A front wheel of a small robot car steers and spins on this part. Origin: pivot axis at axle height; y points outboard, x to the tail, mm.
- Two shoulder screws, M3 with 7 of thread, enter from top and bottom on the pivot axis. The part turns between bush flanges 28.5 apart.
- The axle lies along y through the origin, in two flanged ball bearings, 5 × 10 × 4, flange 11.6 × 0.8.
- The tyre's inner face is at y = 8 and its middle at 20.5. The rim is hollow, 28 across, from y = 9 to 24.5.
- Steering rods bolt on with an upright M3 at (22, −8.5), their ball faces 3 above and below axle height.
- Loads: 69 N up at the tyre's middle, 80 N sideways at the rod bolt.
- Left and right wheels both need one, 120 a year in all.

Wheel load bends the axle less the nearer the bearing sits to the tyre's middle. So a round nose, 14 across, runs out to y = 17, inside the rim, and leaves an overhang of only 4.6 mm. The post behind it is 16 × 12 and ends 2 mm short of the tyre. At 28.1 high it turns with 0.4 of play in all.

I mill it from 6061-T6. One bore runs right through: 9.99 to press the inner bearing, eased to 10.02 over the last 5 mm so that the outer one slides in. The pivot threads break into this bore, and the screws stop 2 mm short of it.

The arm is 4 thick, with a 6 mm high boss between the ball ends. At its 8 mm root, 80 × 14 / 43 mm³ is about 26 MPa. The part is symmetrical top to bottom, so turned over it fits the other side.

The part in CadQuery (millimetres):

```python
"""Knuckle."""

import math
import cadquery as cq

SIDES = (-1, 1)
M3 = 3
M3_CLOSE = 3.2
LEAD_IN = 0.3
SPACER_L = 30
BUSH_FLANGE = 0.75
KNUCKLE_PLAY = 0.2
KNUCKLE_H = SPACER_L - 2 * (BUSH_FLANGE + KNUCKLE_PLAY)
POST_W, POST_T, KNUCKLE_NOSE_D, KNUCKLE_NOSE = 16, 12, 14, 17
ARM_X, ARM_Y = 22, 8.5  # the steering arm points at the middle of the rear axle
ARM_T, ARM_END_R, ARM_ROOT, ARM_FILLET, ARM_BOSS_D, ARM_BOSS_T = 4, 4.5, 2, 5.5, 6, 6
BEARING_D = 10
BEARING_W = 4
BEARING_PRESS = 0.01
BEARING_SLIP = 0.02  # the inner bearing is pressed home; the outer one slides in its seat
SLIP_DEEP = BEARING_W + 1


def knuckle_plan():
    """Post and steering arm from above: the kingpin stands at the origin, and the axle points to +y."""
    def tangent(point, side):
        dx, dy = point[0] - ARM_X, point[1] + ARM_Y
        angle = math.atan2(dy, dx) + side * math.acos(ARM_END_R / math.hypot(dx, dy))
        return ARM_X + ARM_END_R * math.cos(angle), ARM_END_R * math.sin(angle) - ARM_Y

    x, y = POST_W / 2, POST_T / 2
    inner, outer = (x, -y), (x, ARM_ROOT)
    return (
        cq.Workplane("XY")
        .moveTo(*tangent(outer, -1))
        .lineTo(*outer)
        .lineTo(x, KNUCKLE_NOSE)
        .lineTo(-x, KNUCKLE_NOSE)
        .lineTo(-x, -y)
        .lineTo(*inner)
        .lineTo(*tangent(inner, 1))
        .threePointArc((ARM_X + ARM_END_R, -ARM_Y), tangent(outer, -1))
        .close()
    )


arm_roots = cq.selectors.BoxSelector(
    (POST_W / 2 - 0.01, -POST_T / 2 - 0.01, -1), (POST_W / 2 + 0.01, ARM_ROOT + 0.01, 1)
)
knuckle = knuckle_plan().extrude(KNUCKLE_H / 2, both=True).edges(arm_roots).fillet(ARM_FILLET)

# the arm is thinner than the post
knuckle = knuckle.cut(
    cq.Workplane("XY")
    .pushPoints([(POST_W / 2, 0, side * (ARM_T + KNUCKLE_H) / 2) for side in SIDES])
    .box(2 * ARM_X, 2 * ARM_X, KNUCKLE_H, centered=(False, True, True))
)

# round nose, which reaches into the rim
knuckle = knuckle.cut(
    cq.Workplane("XZ", origin=(0, POST_T / 2, 0))
    .rect(2 * POST_W, 2 * KNUCKLE_H)
    .circle(KNUCKLE_NOSE_D / 2)
    .extrude(-KNUCKLE_NOSE)
)

arm_end = cq.Workplane("XY", origin=(ARM_X, -ARM_Y, 0))
knuckle = knuckle.union(arm_end.circle(ARM_BOSS_D / 2).extrude(ARM_BOSS_T / 2, both=True))
knuckle = knuckle.cut(arm_end.circle(M3_CLOSE / 2).extrude(ARM_BOSS_T, both=True))

seat, slip, step = (BEARING_D - BEARING_PRESS) / 2, (BEARING_D + BEARING_SLIP) / 2, KNUCKLE_NOSE - SLIP_DEEP
knuckle = knuckle.cut(
    cq.Workplane("XY")
    .moveTo(0, -POST_T / 2)
    .lineTo(seat + LEAD_IN, -POST_T / 2)
    .lineTo(seat, LEAD_IN - POST_T / 2)
    .lineTo(seat, step)
    .lineTo(slip, step)
    .lineTo(slip, KNUCKLE_NOSE - LEAD_IN)
    .lineTo(slip + LEAD_IN, KNUCKLE_NOSE)
    .lineTo(0, KNUCKLE_NOSE)
    .close()
    .revolve(360, (0, 0, 0), (0, 1, 0))
)

# tapped from both ends for the kingpins
knuckle = knuckle.cut(cq.Workplane("XY").circle(M3 / 2).extrude(KNUCKLE_H, both=True))

result = knuckle
```
